- Second of three stacked nozzles in an oil diffusion pump. It turns 60 % of the oil vapour into a downward, ring-shaped jet and passes 37 % up to the top nozzle.
- Datum: the top of the lower nozzle's chimney, on which it stands. That chimney is 31.8 mm outside and 29 mm inside. Its vapour holes are centred 8.25 mm down, and 12 mm down it steps out to 34 mm.
- The top nozzle sits 31.5 mm above the datum. Its socket is 18 mm wide and 3 mm deep. Its throat, 24 mm wide, lies 12 to 13 mm below its seat and needs a ring of 138 mm².
- Pump wall: 54 mm bore, cooled. Gas passes down between wall and nozzle.
- A chemist lifts it out by hand through a 52.2 mm opening, for washing in solvent.
- Hot silicone oil vapour, up to 275 °C; pumping within 10 minutes of switch-on.
- 300 a year.

The split of vapour sets the throats. If 138 mm² passes 37 %, 60 % needs 138 × 60 / 37 = 224 mm². A 38 mm bore round the 34 mm chimney gives 226 mm², a gap of 2 mm. Below it the bore flares to 43 mm, so the vapour expands downward and outward. A 0.8 mm lip makes the skirt 44.6 mm wide, which leaves 4.7 mm to the wall for gas.

Above, a 20 mm chimney inside the 24 mm throat gives the required 138 mm². Six 6.5 mm holes feed it with 199 mm², so the throat and not the holes sets the flow.

The nozzle drops onto the chimney below by a 32 mm socket with 0.2 mm play, and a cone leads it on. Its own 17.8 mm spigot takes the top nozzle.

I turn it from 6061 bar. Aluminium stores 2.4 J/cm³K against stainless steel's 4.0, which helps the warm-up. From the skirt upward every bore is narrower than the last, so all can be cut from below.

The model, in CadQuery:

```python
"""Middle nozzle. z = 0 is the skirt's lip, 17.5 mm below the top of the chimney on which it stands."""

import cadquery as cq

JET_GAP, JET_STEP, JET_LIP, JET_PLAY, TIP_CHAMFER = 2, 1, 0.8, 0.2, 0.5
FLARE, FLARE_H, THROAT_H, PLENUM_H, LEAD_IN_H, SPIGOT_H = 2.5, 4.5, 1, 4, 5, 3
SKIRT_H, EAVE_H = FLARE_H + THROAT_H + PLENUM_H + LEAD_IN_H + SPIGOT_H, 12
PORT_D, PORT_DROP = 6.5, 8.25
LOWER_D = 34
LOWER_BORE = 29
MIDDLE_D, MIDDLE_BORE, MIDDLE_L, MIDDLE_PORTS, MIDDLE_CONE = 20, 15, 49, 6, 9


def lathe_part(half_section):
    """A solid of revolution about z from its (radius, height) corners."""
    return cq.Workplane("XZ").polyline(half_section).close().revolve(360, (0, 0), (0, 1))


def skirt_bore(chimney):
    """Flare, throat, lead-in cone and socket of a skirt, from its lip up."""
    throat, socket, mouth = chimney / 2 + JET_GAP, chimney / 2 - JET_STEP, SKIRT_H - SPIGOT_H
    return [(throat + FLARE, 0), (throat, FLARE_H), (throat, mouth - LEAD_IN_H), (socket, mouth), (socket, SKIRT_H)]


def chimney_top(chimney, top):
    """Shoulder and spigot of a chimney, from below."""
    spigot, shoulder = (chimney - JET_PLAY) / 2 - JET_STEP, top - SKIRT_H + FLARE_H + THROAT_H
    return [(chimney / 2, shoulder), (spigot, shoulder), (spigot, top - 2 * TIP_CHAMFER), (spigot - TIP_CHAMFER, top)]


MIDDLE_SKIRT = LOWER_D / 2 + JET_GAP + FLARE + JET_LIP
MIDDLE_OUTSIDE = [(MIDDLE_SKIRT, 0), (MIDDLE_SKIRT, EAVE_H), (MIDDLE_D / 2, SKIRT_H + MIDDLE_CONE), *chimney_top(MIDDLE_D, MIDDLE_L)]
MIDDLE_INSIDE = [*skirt_bore(LOWER_D), (LOWER_BORE / 2, SKIRT_H), (MIDDLE_BORE / 2, SKIRT_H + MIDDLE_CONE), (MIDDLE_BORE / 2, MIDDLE_L)]

part = lathe_part(MIDDLE_OUTSIDE + MIDDLE_INSIDE[::-1])
port = cq.Workplane("YZ", origin=(0, 0, MIDDLE_L - PORT_DROP)).circle(PORT_D / 2).extrude(MIDDLE_D / 2)
for i in range(MIDDLE_PORTS):
    part = part.cut(port.rotate((0, 0, 0), (0, 0, 1), i * 360 / MIDDLE_PORTS))

result = part
```
